This part closes the battery well in the underside of a floor robot and carries the pack. The origin is the well's centre, level with the underside; z points up into the robot.

- Well opening: 72.2 × 38.6 mm, corners 3 mm. A side pocket for the plug and its coiled lead joins it, from x −45.5 to −26 and y −14 to 18, corners 2 mm.
- The pack measures 70 × 37 × 37 mm, with its long edges rounded to 9 mm, and weighs 200 g. With its squeezed cushion it takes the upper 38.4 mm of a well 40.2 mm deep.
- Screw points for 2.6 mm screws with heads 5 mm wide and 2.2 mm high: (−12, −28) and (20, 28), on seats at z 4.3. A recess 9.2 mm wide leads from each to the well.
- Nothing may hang below the underside, which slides over rug edges.
- The owner removes it with a screwdriver. 200,000 a year.

The pack leaves 40.2 − 38.4 = 1.8 mm, so the cover is a 1.8 mm plate, flush with the underside. It carries only the pack's 2 N and the push of the cushion, and ABS does that without ribs. One plate closes both the well and the plug's pocket, with 0.25 mm of clearance all round, so the owner reaches pack and plug together.

Two ears, 8.6 mm wide and 3 mm thick, lie in the recesses. They run 4.6 mm into the well and stand 1.2 mm above the plate there, in the room that the pack's rounded edges leave. At each screw a round pad rises to the seat at 4.3 mm. A 5.6 mm counterbore goes 2.7 mm deep, which hides the head by 0.5 mm and leaves 1.6 mm of plastic under it.

It is injection moulded with the parting line at the outer face. The counterbores open downward and the pads rise upward, so a plain two-part mould is enough.

The part in FreeCAD (millimetres):

```python
"""Battery cover, in the robot's frame: the well's centre lies at (16, 85), the underside at z = 10, and z points up."""

import math
import FreeCAD as App
import Part
from FreeCAD import Vector

DRAFT = 0.6
THIN = 1.6  # plastic under the screw heads
MEDIUM = 2.6  # thread-forming screws
THROUGH = {MEDIUM: 2.9}

FLOOR_Z = 10
PACK = (70, 37, 37)
PACK_AT = (16, 85)
ANNEX = (-29.5, -10, 71, 103)
PACK_SCREWS, HATCH_T, HATCH_SEAT = [(4, 57), (36, 113)], 1.8, 14.3


def rounded_plate(x0, x1, y0, y1, radius):
    box = Part.makeBox(x1 - x0, y1 - y0, HATCH_T, Vector(x0, y0, FLOOR_Z))
    uprights = [e for e in box.Edges if e.BoundBox.ZLength > HATCH_T / 2]
    return box.makeFillet(radius, uprights)


def disc(diameter, start, end, at, draft=DRAFT, angle=360):
    """A round pad from start up to end; it narrows toward end by the draft."""
    radius = diameter / 2
    top = radius - (end - start) * math.tan(math.radians(draft))
    return Part.makeCone(radius, top, end - start, Vector(at[0], at[1], start), Vector(0, 0, 1), angle)


def well(more=0.0):
    width, depth = PACK[0] + 2.2 + 2 * more, PACK[1] + 1.6 + 2 * more
    x, y = PACK_AT
    return rounded_plate(x - width / 2, x + width / 2, y - depth / 2, y + depth / 2, 3 + more)


def annex(more=0.0):
    left, right, rear, front = ANNEX
    return rounded_plate(left - more, right, rear - more, front + more, 2 + more)


def hatch_ear(x, y, width, start, end):
    """A drafted slot from the screw at (x, y) toward the pack."""
    rear, front = sorted((y, y + math.copysign(9, PACK_AT[1] - y)))
    low = width / 2
    high = low - (end - start) * math.tan(math.radians(DRAFT))
    profile = Part.makePolygon([
        Vector(x - low, rear, start),
        Vector(x + low, rear, start),
        Vector(x + high, rear, end),
        Vector(x - high, rear, end),
        Vector(x - low, rear, start),
    ])
    middle = Part.Face(profile).extrude(Vector(0, front - rear, 0))
    front_end = disc(width, start, end, (x, front), angle=180)
    rear_end = disc(width, start, end, (x, rear), angle=180)
    rear_end.rotate(Vector(x, rear, start), Vector(0, 0, 1), 180)
    return middle.multiFuse([front_end, rear_end]).removeSplitter()


cover = well(-0.25).fuse(annex(-0.25)).removeSplitter()
ears = [hatch_ear(x, y, 8.6, FLOOR_Z, FLOOR_Z + 3) for x, y in PACK_SCREWS]
cover = cover.multiFuse(ears).removeSplitter()
seats = [disc(8.4, FLOOR_Z + 3, HATCH_SEAT, at, 1) for at in PACK_SCREWS]
cover = cover.multiFuse(seats).removeSplitter()

for x, y in PACK_SCREWS:
    cover = cover.cut(disc(5.6, FLOOR_Z, HATCH_SEAT - THIN, (x, y), 1))
    cover = cover.cut(Part.makeCylinder(THROUGH[MEDIUM] / 2, HATCH_SEAT - FLOOR_Z, Vector(x, y, FLOOR_Z)))

result = cover.removeSplitter()
Part.show(result)
```
